The cap holds a pair of angular contact bearings in the end block of a ball-screw axis, and centres the motor's mount. All distances are from the block's outer face.

The bearings' outer rings, 32 mm in diameter, end 2 mm below the face. The pair may be up to 0.25 mm short. The block has four M4 threads on a 41 mm circle, 9.5 mm deep. The aluminium motor mount bears on the block and has a 50 mm bore round the screw's axis.

Through the cap turns a 20 mm spacer. The lock nut behind it starts 7 mm out and measures 25.4 mm over its corners.

At the motor's peak the screw pushes the bearings against the cap with 2,100 N. The axis works in a dusty shop. The mount surrounds the cap, but has an open window of 28 x 34 mm over the coupling; the bearings have their own seals. Yearly need: 200.

The cap must press the rings before it touches the block, even with a short pair. Its spigot is therefore 2.5 mm long for a recess of 2 mm. The flange stands 0.5 mm off, twice what the pair can lack.

Everything that matters is round and on one axis, so it is turned from 6061-T6 bar. The 31.94 mm spigot and the 49.96 mm rim are cut in one chucking, so the motor's mount lines up with the bearings.

The bore is 26 mm. That leaves 3 mm round the spacer, clears the nut's corners, and still covers a ring of 3 mm on the bearings' outer rings.

Four 4.5 mm holes on the 41 mm circle take M4 screws, which share the peak thrust at 525 N each. The flange is 6 mm thick. Edges that enter a bore are broken.

The model, in build123d:

```python
"""Bearing cap 32. z = 0 is the flange's inner face, 0.5 mm out from the block's outer face; z points away from the block."""

import math
from dataclasses import dataclass
from functools import cache
from build123d import *

UP = (0, 0, 1)
HIGH = (Align.CENTER, Align.CENTER, Align.MAX)
CLEAR = {3: 3.4, 4: 4.5, 5: 5.5, 6: 6.6, 8: 9}
LEAD_IN = 0.5


@dataclass(frozen=True)
class Bearing:
    name: str
    bore: int
    outside: int
    width: int
    parting: float  # where the inner ring ends


@dataclass(frozen=True)
class Spindle:
    """A ball screw's nut, journals and bearings."""
    d: int
    nut_d: int
    flange_d: int
    flats: int
    circle: int
    bolt: int
    journal: int
    drive: int
    fixed: Bearing
    floating: Bearing


CAP_T = 6
CAP_SPIGOT = 2
CAP_NIP = 0.5
CAP_CIRCLE = 41
MOTOR_SPIGOT = 50
SCREW_20 = Spindle(20, 36, 58, 44, 47, 6, 15, 12, Bearing("7002", 15, 32, 9, 20.4), Bearing("6002", 15, 32, 9, 20.4))


def ring(d, angles):
    return [(d / 2 * math.cos(math.radians(a)), d / 2 * math.sin(math.radians(a))) for a in angles]


DIAGONALS = (45, 135, 225, 315)


def facing(way, points):
    """Places at the points whose z looks the given way."""
    return [Plane(tuple(p), z_dir=way).location for p in points]


def drill(way, points, d, depth, lead_in=False):
    """Holes from a face that looks the given way."""
    with Locations(*facing(way, points)):
        Cylinder(d / 2, depth, align=HIGH, mode=Mode.SUBTRACT)
        if lead_in:
            Cone(d / 2, d / 2 + LEAD_IN, LEAD_IN, align=HIGH, mode=Mode.SUBTRACT)


def turned(profile):
    """Revolves (radius, z) points about z."""
    with BuildSketch(Plane.XZ) as section:
        with BuildLine():
            Polyline(*profile, close=True)
        make_face()
    revolve(section.sketch, Axis.Z)


def bearing_cap_profile(s):
    """Presses the outer rings before its flange can seat, and pilots the motor mount."""
    bore, spigot, rim, end = s.fixed.outside / 2 - 3, s.fixed.outside / 2 - 0.03, MOTOR_SPIGOT / 2 - 0.02, -CAP_SPIGOT - CAP_NIP
    return [(bore, end), (spigot - 0.3, end), (spigot, end + 0.3), (spigot, 0), (rim, 0), (rim, CAP_T - LEAD_IN), (rim - LEAD_IN, CAP_T), (bore, CAP_T)]


@cache
def make_bearing_cap(s):
    with BuildPart() as cap:
        turned(bearing_cap_profile(s))
        drill(UP, [(x, y, CAP_T) for x, y in ring(CAP_CIRCLE, DIAGONALS)], CLEAR[4], CAP_T)
    return cap.part


result = make_bearing_cap(SCREW_20)
```
